- Top tray round an autoclave's mouth. Hot spills land on it; mains wiring lies below. Wiped with ethanol.
- Datum: cabinet centre at floor level; x right, y rear, z up.
- Mouth centre (0, 25): lid catches reach radius 222. A foam ring, radius 225 to 234, supports the tray at z 878.5.
- Hinge lugs, 12 × 35, rise at (±169, 242.5). Rods of 16 mm at x ±136.5 sweep y 228 to 275.
- Panels' inner faces: x ±248.8, y 318.8; their tops: z 873. Rear screws, 4.2 mm: (±120, z 864).
- Post tops at z 834, x ±188 to ±250, y −320 to −265, must be capped; screws at (±208, −311). The fascia between them ends at z 824.
- A lever swings ahead of y −247, its underside at z 840.
- A lock solenoid (M10 nose) faces forward at (−52, z 863). Its pin takes 260 N sideways, 14 mm ahead of the tray.
- M10 switch: (186.5, −195). Cables: (−85, 260), and forward at (−133, z 859).
- 400 a year.

Hot spills and ethanol on a surface in full view call for bare 304, laser cut and folded, with no paint to lift. Bare metal over mains wiring must also be earthed, as a chafed lead could make it live: an M4 × 8 stainless stud is welded on underneath at (100, 295) and takes the earth lead's ring terminal under a toothed washer and nut. The stud is a bought piece, so the program leaves it out.

The top lies at z 880. At y −240 it steps down 44.5 mm to a ledge at z 835.5, which passes 4.5 mm under the lever, reaches over both posts and ends in a front lip over the fascia. The posts' 2.5 mm front walls end at y −317.5, so a ledge that stopped at y −316, short of the lip's bend, would leave a 1.5 mm slit into each. From x ±188 outward it therefore runs on to y −319, 1 mm clear of the end of the lip's bend. The step's upright face holds the solenoid. At 260 N and 14 mm the 1.5 mm sheet takes 3.6 N m, shared by both sides of the nut: about 110 MPa if the full height of the step bends. I would try that on the first piece.

The mouth has 225 mm radius, 3 mm clear of the catches, and its edge rests on the foam. Lug openings leave 3 mm all round, and slots of 53 × 21 mm clear the rods. These openings need seals of their own.

Side and rear edges turn down, stiffening the tray and lapping the panels. Where their bends end, each rear corner would be open by 24 × 5 mm, so the flat top runs on there to x ±250 and y 321, over the panels' tops. Step and ledge run out to x ±248.3: if they stopped at x ±244.8, before the side bends, spills could run in through 4 mm at each side. The 0.5 mm that is left there can still let them in, and so can the 1 mm slits that free the bends' ends. The turned-down edges also stand inside the panels, so a spill over the side or rear can follow them in. Once the panels are on, a bead of silicone must close these gaps, the slits and the seam along the panels' tops, which is 5.5 mm high under the rear corners, and be renewed whenever a panel has been off. Cut edges are broken 0.3 mm.

CAD program (CadQuery, mm):

```python
"""Deck."""

import math
import cadquery as cq

HALF = 250
FRONT = -320
REAR = 320
PANEL = 1.2
DECK_T = 1.5
LEDGE_Z = 834
DECK_Z = 880
INNER = HALF - PANEL
BACK = REAR - PANEL
WIDE = INNER - 0.5  # half the width of step and ledge; silicone closes the gap to the side panels
OPENING = 188
POST_Y = -265
POST_R = 30
STEP_Y = -240
FASCIA_TOP = 824
CLEAR, PILOT = 4.8, 3.3  # holes for the 4.2 sheet screws
EDGE_BREAK = 0.3  # on the cabinet's cut edges
VY = 25
MOUTH_R = 225
THIN = 1.5
SWING = 21
LEVER_T = 5
DROP_R = 281
LOCK_R = DROP_R + LEVER_T / 2
LOCK_Z = 863
HINGE_Y = 294
ARM_X = 154
ARM_T = 15
LUG_T = 12
LUG_X = ARM_X + (ARM_T + LUG_T) / 2 + THIN
LUG_FOOT = (-69, -34)
STRUT_X = ARM_X - ARM_T / 2 - 10
STRUT_SLOT = (53, 21)
STRUT_SLOT_Y = 251.5
RECESS = 184
SIDES = (-1, 1)
SOLENOID_X = -LOCK_R * math.sin(math.radians(SWING / 2))


def holes(d, plane, origin, points, deep=6):
    """Round cutters from a face at origin; deep is negative against the plane's normal."""
    return cq.Workplane(plane, origin=origin).pushPoints(points).circle(d / 2).extrude(deep)


def folded(profile, length, t, *path):
    """A strip of sheet, extruded from the profile's workplane. One face follows the path; the metal lies to its left."""
    face = [cq.Vector(*p, 0) for p in path]
    left = [cq.Vector(0, 0, 1).cross(b - a).normalized() for a, b in zip(face, face[1:])]
    back = [p + (a + b) * (t / (1 + a.dot(b))) for p, a, b in zip(face, left[:1] + left, left + left[-1:])]
    sheet = profile.polyline(face + back[::-1]).close().extrude(length)
    middle = cq.Vector(0, 0, length / 2)
    for k in range(1, len(path) - 1):
        inside, outside = (back[k], face[k]) if left[k - 1].cross(left[k]).z > 0 else (face[k], back[k])
        for corner, r in ((inside, t), (outside, 2 * t)):
            point = profile.plane.toWorldCoords(corner + middle).toTuple()
            sheet = sheet.edges(cq.selectors.NearestToPointSelector(point)).fillet(r)
    return sheet


def break_edges(part, t):
    """Chamfers outline, windows and vents of a sheet piece on both faces; small round holes are drawn plain."""
    skins = [f for f in part.faces().vals() if 2 * f.Area() > t * f.outerWire().Length()]
    edges = [e for f in skins for w in f.Wires() if len(w.Edges()) > 1 or w.Length() > 100 for e in w.Edges()]
    rims = [e for e in edges if sum(e.isSame(other) for other in edges) == 1]
    return part.newObject(rims).chamfer(EDGE_BREAK)


ledge = LEDGE_Z + DECK_T

top = folded(
    cq.Workplane("XZ", origin=(0, BACK - 5, 0)), BACK - 5 - (STEP_Y + 5), DECK_T,
    (INNER, DECK_Z - 16), (INNER, DECK_Z), (-INNER, DECK_Z), (-INNER, DECK_Z - 16),
)
rear = folded(
    cq.Workplane("YZ", origin=(-225, 0, 0)), 450, DECK_T,
    (BACK, DECK_Z - 24), (BACK, DECK_Z), (0, DECK_Z),
)
step = folded(
    cq.Workplane("YZ", origin=(-WIDE, 0, 0)), 2 * WIDE, DECK_T,
    (STEP_Y + 4, DECK_Z), (STEP_Y, DECK_Z), (STEP_Y, ledge), (POST_Y, ledge),
)
fascia = folded(
    cq.Workplane("YZ", origin=(1 - OPENING, 0, 0)), 2 * (OPENING - 1), DECK_T,
    (POST_Y, ledge), (FRONT, ledge), (FRONT, FASCIA_TOP + 1),
)

# joins top, step and rear corners; slits 1 wide are left at the bends' ends
flat = (
    cq.Workplane("XY", origin=(0, STEP_Y + 4, DECK_Z - DECK_T))
    .box(2 * (INNER - 4), BACK - STEP_Y - 8, DECK_T, centered=(True, False, False))
)

# the rear corners, over the panels' tops
corners = (
    cq.Workplane("XY", origin=(0, 0, DECK_Z))
    .pushPoints([(s * (HALF - 12), REAR + 1 - 3.1) for s in SIDES])
    .rect(24, 6.2)
    .extrude(-DECK_T)
    .edges("|Z").edges(">Y").fillet(2)
)

# the ledge over the posts; it covers their front walls and stays clear of the lip's bend
cap = (
    cq.Workplane("XY", origin=(0, FRONT + 1, LEDGE_Z))
    .box(2 * WIDE, POST_Y - FRONT - 1, DECK_T, centered=(True, False, False))
    .edges("|Z").edges("<Y").fillet(POST_R - 2)
    .cut(cq.Workplane("XY", origin=(0, FRONT, LEDGE_Z)).box(2 * OPENING, 4, DECK_T, centered=(True, False, False)))
)

# mouth, and openings for hinge lugs and struts
deck = cq.Workplane("XY", origin=(0, 0, DECK_Z))
mouth = deck.center(0, VY).circle(MOUTH_R).extrude(-DECK_T)
lugs = (
    cq.Workplane("XY", origin=(0, 0, DECK_Z))
    .pushPoints([(s * LUG_X, HINGE_Y + sum(LUG_FOOT) / 2) for s in SIDES])
    .rect(LUG_T + 6, LUG_FOOT[1] - LUG_FOOT[0] + 6)
    .extrude(-DECK_T)
    .edges("|Z").fillet(2)
)
struts = (
    cq.Workplane("XY", origin=(0, 0, DECK_Z))
    .pushPoints([(s * STRUT_X, STRUT_SLOT_Y) for s in SIDES])
    .slot2D(*STRUT_SLOT, 90)
    .extrude(-DECK_T)
)

# the M4 earth stud, a bought piece, is welded on underneath at (100, 295)
part = (
    top.union(rear).union(flat).union(corners).union(step).union(fascia).union(cap)
    .cut(mouth).cut(lugs).cut(struts)
    # ledge screws, rear screws
    .cut(holes(CLEAR, "XY", (0, 0, ledge), [(s * 208, FRONT + 9) for s in SIDES], -6))
    .cut(holes(PILOT, "XZ", (0, REAR, 0), [(s * 120, 864) for s in SIDES]))
    # switch and solenoid
    .cut(holes(10.3, "XY", (0, 0, DECK_Z), [(RECESS + 2.5, -195)], -6))
    .cut(holes(10.3, "XZ", (0, STEP_Y, 0), [(SOLENOID_X, LOCK_Z)], -6))
    # grommets
    .cut(holes(16, "XY", (0, 0, DECK_Z), [(-85, HINGE_Y - 34)], -6))
    .cut(holes(16, "XZ", (0, STEP_Y, 0), [(-133, LOCK_Z - 4)], -6))
)

result = break_edges(part, DECK_T)
```
